We need the upright plate behind each front caster of a 600 kg carrier robot, 600 a year. It ties the frame's floor to a lengthwise web and takes the twist from the caster. Measure sideways from the robot's centreline and upward from the ground.

The floor's top is at 62. The web is 5 thick with its middle at 185.5. Its full-height part ends against your rear face, but an arm from 136 up to 186.5 runs on forward through your plate. A caster pad, 8 thick, butts on your front face from 157 to 263 across, at 128 to 136 high. A lug 26 wide and 5 thick, centred at 163, is welded to your rear face with its top at 186.5, where the cover lies. The battery tray reaches out to 116, the outer skin's inside is at 318.5. The caster pushes up with 2.3 kN, 94 in front of you and, as it swivels, up to 59.5 outside the web. Indoors.

The plate holds the caster pad's rear edge and keeps the web from twisting: 2.3 kN × 59.5 mm is 137 N m. I cut it by laser from 5 mm S235, the web's thickness, so the fillet welds between the two join equal plates.

The web's arm has to pass, so a slot 5.2 wide runs down from the top edge to 136. The 5 mm arm drops into it with 0.2 to spare, and 74 mm of unbroken plate is left beneath. The foot stands on the floor from 121 to 253, clear of the battery tray. The outer edge leans out to 296 at the top, so at the pad's height the plate is still wider than the pad. The top edge starts at 150, where the lug starts, and lies at 186.5 under the cover. There is a 36 mm hole at 222 across and 95 up.

The blank is flat and has no handed features, so the same piece turned round serves the other side.

The part in OpenSCAD (millimetres):

```openscad
// Bulkhead.

$fn = 96;

BASE_TOP = 188;
SKIN = 1.5;  // thickness of the cover, whose top is at BASE_TOP
FRAME_TOP = BASE_TOP - SKIN;
CASTER_H = 128;
FLOOR_TOP = 62;
TONGUE_X = 118;
PLATE_T = 5;
WEB_X = 183;  // the web's inner face
BULKHEAD_X = 296;
BULKHEAD_FOOT = 253;
CASTER_PAD_T = 8;
ARM_Z = CASTER_H + CASTER_PAD_T;

module circles(places, d) {
    for (p = places)
        translate(p) circle(d = d);
}

module bulkhead() {
    rotate([90, 0, 0])
        linear_extrude(height = PLATE_T, center = true)
            difference() {
                polygon([
                    [TONGUE_X + 3, FLOOR_TOP],
                    [BULKHEAD_FOOT, FLOOR_TOP],
                    [BULKHEAD_X, FRAME_TOP - 30],
                    [BULKHEAD_X, FRAME_TOP],
                    [150, FRAME_TOP],
                    [TONGUE_X + 3, ARM_Z]
                ]);
                // takes the web's arm
                translate([WEB_X + PLATE_T / 2 - (PLATE_T + 0.2) / 2, ARM_Z])
                    square([PLATE_T + 0.2, FRAME_TOP]);
                circles([[222, 95]], 36);
            }
}

bulkhead();
```
